- Frame of a 100 W servo motor; carries front bearing, stator and power socket. 50,000 a year.
- Datum: flange face z = 0, z backward, shaft axis x = y = 0.
- Host: 40 mm square seat, 30 H7 recess, two M4 screws with 7 mm heads at radius 23, 45° and 225°.
- Seal 15 × 3 from z = −2.5. Bearing 19 × 6 from z = 2, bonded, 1 mm circlip behind.
- Steel stator, 36.05 diameter, z = 13 to 37.5, entered from behind; an M2 set screw through the y = 20 side at x = −1.8, z = 30.7 locks it.
- Rear shield at z = 47.5: 36 mm spigot, M2.5 screws at (−16, 13) and (16, −14). The encoder cover's M2.5 screws pass through the shield and end at z = 47.5, at (−12, 17.4) and (11, −17.4); their tips need room.
- Power socket on y = 20: M2 screws at x = −16.4 and 7.4, z = 29.3 and 43.3; three contacts enter near x = −2.9, z = 40.4; M2.5 earth screw at x = −10.5, z = 34.8.
- Bearing load 115 N radial, 59 N forward. Up to 105 °C, IP54.

A 36 mm stator in a 40 mm square leaves 2 mm of wall at the flats, which die-cast A380 fills. The die parts along the diagonal through the two full corners, so the flat sides need no draft and the die halves form the reliefs behind the 4.6 mm ears, where the M4 heads pass. A slide cores the inside, and the fits are turned.

The stator seat is 36.00 mm, so the heated housing shrinks on 0.05 mm tight. At 105 °C about 0.02 mm remains. A shoulder at z = 13 stops the stack. The bearing seat is 19.02 mm, to leave room for the bond, and its shoulder at z = 2 takes the forward thrust.

At x = −16.4 the corner is thick enough for blind socket threads. At x = 7.4 the wall is 3.6 mm, so those two run through and need thread locker as a seal. The pocket round the earth screw is left unpainted for contact.

CAD program (build123d, mm):

```python
"""Housing."""

import functools
import math
from build123d import *

FRAME, CORNER_R = 40, 1.3
HOUSING_L = 47.5
PILOT_D, PILOT_H = 30, 2.5  # pilot of the 40 mm servo flange, 30 h7
MOUNT_PCD, MOUNT_D = 46, 4.5  # two M4 screws on one diagonal, PCD 46
EAR_T, EAR_DRAFT = 4.6, 1
EAR_LEDGE, EAR_LEDGE_L, EAR_RAMP = 0.25, 1.1, 0.4  # ledge round the ear's root; the 7 mm head of an M4 screw passes it
RELIEF_WALL, RELIEF_ROOT, RELIEF_FLOOR, RELIEF_R = (10, 20), (13.3, 13.1), (20, 11.3), 4  # corner relief behind an ear
RELIEF_RISE, RISE_FROM_Z, RISE_TO_Z = (1.4, 3.1), 10.5, 37  # it grows shallower in an S-curve
LEAD_IN = 0.3
THREADS = {2: (0.4, 1.6), 2.5: (0.45, 2.05), 3: (0.5, 2.5)}
SEAL_D = 15
FRONT_D = 19
FRONT_W = 6
FRONT_Z = 2
FRONT_SEAT_D = FRONT_D + 0.02  # the outer ring is bonded, so the circlip's play is no end play
BORE_CLIP_D, BORE_CLIP_T = 20, 1  # DIN 472 ring and its groove
CLIP_PLAY = 0.1
NOSE_D, NOSE_Z, NOSE_CHAMFER, WELL_D, WELL_Z = 22.6, 9.7, 0.6, 34.4, 3.5  # bearing boss and the cored well round it
COIL_ROOM_D, COIL_ROOM_Z = 35, 10.3
STATOR_D = 36
STACK_Z = 13
LOCK_ANGLE = 96
LOCK_Z = 30.7
LOCK_DEPTH = 0.5
SHIELD_SCREWS = [(-16, 13), (16, -14)]  # unequal, so that the shield fits one way only
SHIELD_THREAD_L = 5.6
COVER_SCREWS = [(-12, 17.4), (11, -17.4)]  # unequal, so that the cover fits one way only
POWER_X, POWER_Z = -4.5, 36.3
POWER_SCREW_PITCH = (14, 23.8)
BLADE_T = 0.5
BLADE_PITCH = 3.25
BLADE_YS = [(1.5 - k) * BLADE_PITCH for k in range(4)]  # U, V, W, earth
WINDOW = (7.1, 10.4)
WINDOW_AT = (4.05, BLADE_YS[1])
WINDOW_R = 1.6
EARTH_AT = (-1.5, -6)
EARTH_BEND_R = 0.5
EARTH_POCKET, EARTH_POCKET_AT, EARTH_DEPTH = (9.9, 6.5), (0.85, -5.25), BLADE_T + EARTH_BEND_R  # left bare; its wall clocks the foot
POWER_THREAD_L = 3.7
LOCK_AT = (LOCK_Z - POWER_Z, (STATOR_D / 2 - LOCK_DEPTH) * math.cos(math.radians(LOCK_ANGLE)) - POWER_X)


def polar(r, angle):
    return r * math.cos(math.radians(angle)), r * math.sin(math.radians(angle))


def turned(points):
    """A half section of (radius, z) points, to be revolved about z."""
    with BuildSketch(Plane.XZ) as section:
        Polygon(*points, align=None)
    return section.sketch


def rounded(size, radius, z=0, at=(0, 0)):
    with BuildSketch(Plane.XY.offset(z)) as face:
        with Locations(at):
            RectangleRounded(*size, radius)
    return face.sketch


def drill_depth(d, thread_l):
    return thread_l + 2 * THREADS[d][0]


def tapped(d, thread_l):
    """A blind tapped hole, from z = 0 downward."""
    r, depth = THREADS[d][1] / 2, drill_depth(d, thread_l)
    with BuildPart() as hole:
        revolve(turned([(0, 0), (d / 2, 0), (d / 2, -thread_l), (r, -thread_l), (r, -depth), (0, -depth - r * math.tan(math.radians(20)))]), Axis.Z)
    return hole.part


def relief_section(z, rise, out=0):
    """Section of the corner relief; rise runs from 0 behind the ear to 1 at the back, and out moves it toward the corner."""
    wall, root, floor = Vector(RELIEF_WALL), Vector(RELIEF_ROOT), Vector(RELIEF_FLOOR)
    with BuildSketch(Plane.XY.offset(z)) as section:
        with Locations(Vector(RELIEF_RISE) * rise + Vector(out, out)):
            Polygon(root, root + (floor - root) * 1.5, (FRAME, FRAME), root + (wall - root) * 1.5, align=None)
        fillet(section.vertices().sort_by_distance((0, 0, 0))[0], RELIEF_R)
    return section.sketch


SOCKET_FACE = Plane((POWER_X, FRAME / 2, POWER_Z), x_dir=(0, 0, 1), z_dir=(0, 1, 0))
POWER_SCREWS = [(i * POWER_SCREW_PITCH[0] / 2, j * POWER_SCREW_PITCH[1] / 2) for i in (-1, 1) for j in (-1, 1)]
MOUNT_HOLES = [polar(MOUNT_PCD / 2, a) for a in (45, 225)]


@functools.cache
def corner_relief():
    """What is missing from a corner behind its ear."""
    steps, ledge_z = [k / 8 for k in range(9)], EAR_T + EAR_LEDGE_L
    ear_back = Plane((*MOUNT_HOLES[0], EAR_T), z_dir=Vector(0, 0, 1).rotate(Axis((0, 0, 0), (-1, 1, 0)), EAR_DRAFT))
    with BuildPart() as relief:
        loft([relief_section(z, 0, out) for z, out in ((0, EAR_LEDGE), (ledge_z, EAR_LEDGE), (ledge_z + EAR_RAMP, 0), (RISE_FROM_Z, 0))], ruled=True)
        split(bisect_by=ear_back)
        loft([relief_section(RISE_FROM_Z + t * (RISE_TO_Z - RISE_FROM_Z), t * t * (3 - 2 * t)) for t in steps])
        extrude(relief_section(RISE_TO_Z, 1), FRAME / 2, dir=(0, 0, 1))
    return relief.part


def housing_body(stock=0):
    """The outside of the housing, with stock on its two end faces."""
    relief = corner_relief()
    with BuildPart() as body:
        extrude(rounded((FRAME, FRAME), CORNER_R, -stock), HOUSING_L + 2 * stock)
        with PolarLocations(0, 2):
            add(relief, mode=Mode.SUBTRACT)
    return body.part


def housing_well():
    """Radius and z of the cored well round the bearing boss, from the inside outward."""
    return [(NOSE_D / 2 - NOSE_CHAMFER, NOSE_Z), (NOSE_D / 2, NOSE_Z - NOSE_CHAMFER), (NOSE_D / 2 + 0.4, WELL_Z + 0.8), (NOSE_D / 2 + 1.2, WELL_Z),
            (WELL_D / 2 - 1.1, WELL_Z), (WELL_D / 2 - 0.3, WELL_Z + 0.8), (WELL_D / 2, COIL_ROOM_Z)]


body, seat_r, groove_z, c = housing_body(), FRONT_SEAT_D / 2, FRONT_Z + FRONT_W, LEAD_IN
socket_hole, shield_hole = tapped(2, POWER_THREAD_L), tapped(2.5, SHIELD_THREAD_L)
with BuildPart() as housing:
    add(body)
    revolve(turned([(0, 0), (0, -PILOT_H), (PILOT_D / 2 - c, -PILOT_H), (PILOT_D / 2, c - PILOT_H), (PILOT_D / 2, 0)]), Axis.Z)
    # Seal seat, bearing seat with its circlip groove, well and stator seat
    revolve(turned([
        (0, -PILOT_H), (SEAL_D / 2 + c, -PILOT_H), (SEAL_D / 2, c - PILOT_H), (SEAL_D / 2, FRONT_Z), (seat_r, FRONT_Z),
        (seat_r, groove_z), (BORE_CLIP_D / 2, groove_z), (BORE_CLIP_D / 2, groove_z + BORE_CLIP_T + CLIP_PLAY),
        (seat_r, groove_z + BORE_CLIP_T + CLIP_PLAY), (seat_r, NOSE_Z - c), (seat_r + c, NOSE_Z), *housing_well(),
        (COIL_ROOM_D / 2, COIL_ROOM_Z), (COIL_ROOM_D / 2, STACK_Z), (STATOR_D / 2, STACK_Z), (STATOR_D / 2, HOUSING_L - 2 * c),
        (STATOR_D / 2 + c, HOUSING_L), (0, HOUSING_L)]), Axis.Z, mode=Mode.SUBTRACT)
    with BuildSketch():
        with Locations(*MOUNT_HOLES):
            Circle(MOUNT_D / 2)
    extrude(amount=EAR_T + 1, mode=Mode.SUBTRACT)
    # Window for the phase blades, pocket for the earth blade's foot, and the threads that run through the wall
    extrude(SOCKET_FACE * rounded(WINDOW, WINDOW_R, at=WINDOW_AT), -FRAME / 5, mode=Mode.SUBTRACT)
    extrude(SOCKET_FACE * rounded(EARTH_POCKET, WINDOW_R, at=EARTH_POCKET_AT), -EARTH_DEPTH, mode=Mode.SUBTRACT)
    with BuildSketch(SOCKET_FACE):
        with Locations(LOCK_AT, *[p for p in POWER_SCREWS if p[1] > 0]):
            Circle(2 / 2)
        with Locations(EARTH_AT):
            Circle(2.5 / 2)
    extrude(amount=-FRAME / 5, mode=Mode.SUBTRACT)
    with Locations(SOCKET_FACE), Locations(*[p for p in POWER_SCREWS if p[1] < 0]):
        add(socket_hole, mode=Mode.SUBTRACT)
    # Threads for the shield, and room for the tips of the cover screws
    with Locations(*[(x, y, HOUSING_L) for x, y in SHIELD_SCREWS]):
        add(shield_hole, mode=Mode.SUBTRACT)
    with Locations(*[(x, y, HOUSING_L) for x, y in COVER_SCREWS]):
        Cylinder(1.5, 2, mode=Mode.SUBTRACT)

result = housing.part
```
